Needed: 8,000,000 a year of a contact that joins one wire of a patch cord to a spring wire in an RJ45 jack. It is pushed into the plug body from the contact face.

Positions in mm, back from the plug's front and up from its contact face:
- The jack's spring wire presses on an edge 0.58 up, anywhere from 0.8 to 2.8 back, in a groove 0.56 wide. It slides along it at each of 750 matings.
- The plug's slot is 0.37 wide. It is 0.95 deep from 0.3 to 3.3 back, and 3.35 deep from 0.8 to 2.2 back.
- The wire runs front to back, centred 3.35 up, in a channel 1.1 across that the slot opens into: stranded copper 0.6 across, in insulation 1.0 across.
- The contact must reach the copper without the wire being stripped, and must then keep its height.
- Current: 2 A at most.

At eight million a year, with a flat shape, this is a stamping: phosphor bronze strip 0.38 mm thick, on a carrier, polished and plated with gold over nickel for the sliding contact.

The strip is 0.01 mm thicker than the slot, so it presses in. A barb on each edge of the shank, 0.1 mm proud, bites into the slot's ends. The foot's upper edge seats at 0.95 mm and so sets the contact edge at 0.58 mm.

Three tines, 0.6 mm deep, pierce the insulation. Their tips stand 0.2 mm past the wire's centre, inside the copper's 0.3 mm radius. Both ends of the contact edge are rounded to 0.3 mm, so the jack's wire rides on without catching.

The narrowest path is the foot, 0.37 × 0.38 mm. At 2 A it carries 14 A/mm², but for less than a millimetre to the shank, which makes a few milliwatts of heat.

The model, in CadQuery:

```python
"""Short blade."""

import cadquery as cq

PLUG_H = 6.6
CRIMP_H = 6.02
ROWS = (3.35, 4.3)
BLADE_T = 0.38
BLADE_Y, BLADE_R, SEAT_Z = 0.3, 0.3, 0.95  # front of the foot, radius at the ends of the contact edge, height of the foot's upper edge
SPANS = {ROWS[0]: (0.8, 2.2, 3.3), ROWS[1]: (2.2, 3.6, 3.6)}  # start and end of the shank, end of the contact edge
TINES, TINE_H, TINE_PAST = 3, 0.6, 0.2  # flat, with no coined bevel
BARB, BARB_Z, BARB_L = 0.1, 1.8, 0.6  # on both edges of the shank


def blade_outline(row):
    """Corners (y, z): the contact edge, whose toe seats in the slot, and a barbed shank with tines that pass the wire's middle."""
    front, rear, heel = SPANS[row]
    edge, tips = PLUG_H - CRIMP_H, row + TINE_PAST
    tines = [(rear - (rear - front) * k / (2 * TINES), tips if k % 2 else tips - TINE_H) for k in range(2 * TINES + 1)]
    step = [(heel, SEAT_Z), (rear, SEAT_Z)] if heel > rear else []
    ahead, behind = [[(y, BARB_Z), (y + out, BARB_Z), (y, BARB_Z + BARB_L)] for y, out in ((front, -BARB), (rear, BARB))]
    return [(BLADE_Y, edge), (heel, edge), *step, *behind, *tines, *ahead[::-1], (front, SEAT_Z), (BLADE_Y, SEAT_Z)]


def make_blade(row):
    return (
        cq.Workplane("YZ")
        .polyline(blade_outline(row))
        .close()
        .extrude(BLADE_T / 2, both=True)
        .edges("|X and <Z")
        .fillet(BLADE_R)
    )


result = make_blade(ROWS[0])
```
